Design the rear of two upright plates that carry the shafts of a hand-cranked rolling machine. Positions are (across, up) in mm, seen from the front; the origin is on the centre line, 135 above the base. Two 50 x 62 x 25 needle bearings at (8, ±62.5) each take 67 kN, pressing towards each other. Two 28 x 42 x 20 needle bearings sit at (-55.5, -7.3) and (-61.4, 104.5), and their shafts pass out behind. Four 20 mm spacer tubes with M12 screws join it to the front plate, 32.5 away, at (80, ±115), (-80, -115) and (-80, 55); they must also line the plates up. The base has M10 screws at ±58 and 10 mm coiled spring pins at ±38. Behind, a guard needs M5 threads at (39, 36) and (-7, -101), and a latch M8 threads at (-10.1, 108.1) and (14.8, 101.0). Yearly need: 150.

The two large bearings press on the steel between them. Each bears on its seat with 67 kN / (62 x 25 mm) = 43 MPa, which S355 plate carries easily. The plate is 25 mm thick, the full width of those bearings, and 200 x 270 mm to take in all the holes.

It is sawn from flat bar, faced on both sides, bored and painted. At 150 a year a casting would need a pattern and the same boring. Four 6.6 mm holes, recessed on both faces, hold the blank while it is faced and bored.

The small bearings sit in 20 mm deep seats, which leaves a 5 mm lip with a 30 mm hole for the shaft. The tubes fit 5 mm deep seats, bored in the same set-up as the bearings', so the tubes align the two plates. Counterbores behind sink the M12 heads and leave 7 mm under them. Every bored seat has a lead-in.

The part in CadQuery (millimetres):

```python
"""Rear frame."""

from math import cos, radians, sin, tan
import cadquery as cq


def polar(r, angle, about=(0, 0)):
    return about[0] + r * cos(radians(angle)), about[1] + r * sin(radians(angle))


EDGE = 0.8
TAP_DEPTH = {4: (9, 11), 5: (13, 15), 6: (11, 13), 8: (14, 17), 10: (19, 23), 12: (25, 29)}  # thread, drill
CLEAR = {4: 4.5, 5: 5.5, 6: 6.6, 10: 11, 12: 13.5}
FRAME_W = 200
FRAME_H = 270
REAR_T = 25
FOOT_SCREW_X = 58
FOOT_PIN_X = 38
FOOT_PIN_D = 10
FOOT_PIN_DEPTH = 17
FOOT_THREAD = (24, 28)
TIES = [(80, 115), (80, -115), (-80, -115), (-80, 55)]
TIE_CBORE, TUBE_SEAT = (20, 13), (20, 5)  # the tubes dowel the frames together, in seats bored with the bearings'
CLAMP_HOLES, CLAMP_D, CLAMP_RECESS = [(-68, -60), (-68, 30), (66, -25), (66, 25)], 6.6, (14, 6)  # hold the frames for facing and boring
ROLL_CENTRES, PINION_CENTRES, CRANK_CENTRES = 125, 84.15, 111.9
ROLL_X, PINION_BEARING, CRANK_BEARING = 8, 139, 93
UPPER, LOWER = ROLLS = [(ROLL_X, ROLL_CENTRES / 2), (ROLL_X, -ROLL_CENTRES / 2)]
GEAR_AT = polar(PINION_CENTRES, PINION_BEARING, LOWER)
CRANK_AT = polar(CRANK_CENTRES, CRANK_BEARING, GEAR_AT)
ROLL_NEEDLE = (50, 62, 25)  # NK 50/25
SMALL_NEEDLE = (28, 42, 20)
SMALL_LIP_D = 30
NEEDLE_PRESS = 0.05
SEAT_LEAD, SEAT_LEAD_ANGLE = 0.6, 60  # lead-in at each seat's mouth
GUARD_SCREWS = [(39, 36), (-7, -101)]
LATCH_AT = polar(124, 68.5, GEAR_AT)
LATCH_TURN = -64.7
LATCH_W = 16
LATCH_HEX = 16
SPRING_ARM = 17
ANCHOR_GAP = 3.5
ANCHOR_AT = polar(LATCH_W / 2 + ANCHOR_GAP + LATCH_HEX / 2, LATCH_TURN + 90, polar(SPRING_ARM, LATCH_TURN, LATCH_AT))

FRONT = cq.Plane.named("XY")  # the face toward the front plate
BACK = cq.Plane(origin=(0, 0, -REAR_T), xDir=(1, 0, 0), normal=(0, 0, -1))
FOOT = cq.Plane.named("XZ", origin=(0, -FRAME_H / 2, -REAR_T / 2))


def turned(points):
    """A solid of revolution about z, from its (radius, z) profile."""
    return cq.Workplane("XZ").polyline(points).close().revolve(360, (0, 0, 0), (0, 1, 0))


def drilled(d, depth):
    """What a 118 degree drill takes out below z = 0."""
    return turned([(0, 0), (d / 2, 0), (d / 2, -depth), (0, -depth - 0.3 * d)])


def tap_drill(d):
    return {4: 3.3, 5: 4.2, 6: 5, 8: 6.8, 10: 8.5, 12: 10.2}[d]


def tapped(d, depths=None):
    """A blind thread below z = 0."""
    thread, drill = depths or TAP_DEPTH[d]
    core = tap_drill(d)
    return turned([
        (0, 0), (d / 2, 0), (d / 2, -thread),
        (core / 2, -thread), (core / 2, -drill), (0, -drill - 0.3 * core),
    ])


def from_below(points):
    """Points of the frame as seen on its back."""
    return [(x, -y) for x, y in points]


def seat_of(bearing):
    """Diameter and depth."""
    return bearing[1] - NEEDLE_PRESS, bearing[2]


def bored(d, depth):
    """A seat below z = 0, with its lead-in."""
    lead = SEAT_LEAD / tan(radians(SEAT_LEAD_ANGLE / 2))
    return turned([(0, 0), (d / 2 + SEAT_LEAD, 0), (d / 2, -lead), (d / 2, -depth), (0, -depth)])


def placed(tool, plane, points):
    """The tool at each point, sunk into the plane."""
    return cq.Workplane(plane).pushPoints(points).eachpoint(lambda loc: tool.val().moved(loc), True)


frame = (
    cq.Workplane("XY")
    .box(FRAME_W, FRAME_H, REAR_T)
    .translate((0, 0, -REAR_T / 2))
    .faces("<Z or >Z")
    .edges()
    .chamfer(EDGE)
)

frame = (
    frame.copyWorkplane(cq.Workplane(FRONT))
    .pushPoints(CLAMP_HOLES)
    .hole(CLAMP_D)
    .cut(placed(drilled(*CLAMP_RECESS), FRONT, CLAMP_HOLES))
    .cut(placed(drilled(*CLAMP_RECESS), BACK, from_below(CLAMP_HOLES)))
    .cut(placed(tapped(10, FOOT_THREAD), FOOT, [(-FOOT_SCREW_X, 0), (FOOT_SCREW_X, 0)]))
    .cut(placed(drilled(FOOT_PIN_D, FOOT_PIN_DEPTH), FOOT, [(-FOOT_PIN_X, 0), (FOOT_PIN_X, 0)]))
)

frame = (
    frame.cut(placed(bored(*seat_of(ROLL_NEEDLE)), FRONT, ROLLS))
    .copyWorkplane(cq.Workplane(FRONT))
    .pushPoints([GEAR_AT, CRANK_AT])
    .hole(SMALL_LIP_D)
    .cut(placed(bored(*seat_of(SMALL_NEEDLE)), FRONT, [GEAR_AT, CRANK_AT]))
)

frame = (
    frame.copyWorkplane(cq.Workplane(BACK))
    .pushPoints(from_below(TIES))
    .cboreHole(CLEAR[12], *TIE_CBORE)
    .cut(placed(bored(*TUBE_SEAT), FRONT, TIES))
)

for size, points in ((5, GUARD_SCREWS), (8, [LATCH_AT, ANCHOR_AT])):
    frame = frame.cut(placed(tapped(size), BACK, from_below(points)))

result = frame
```
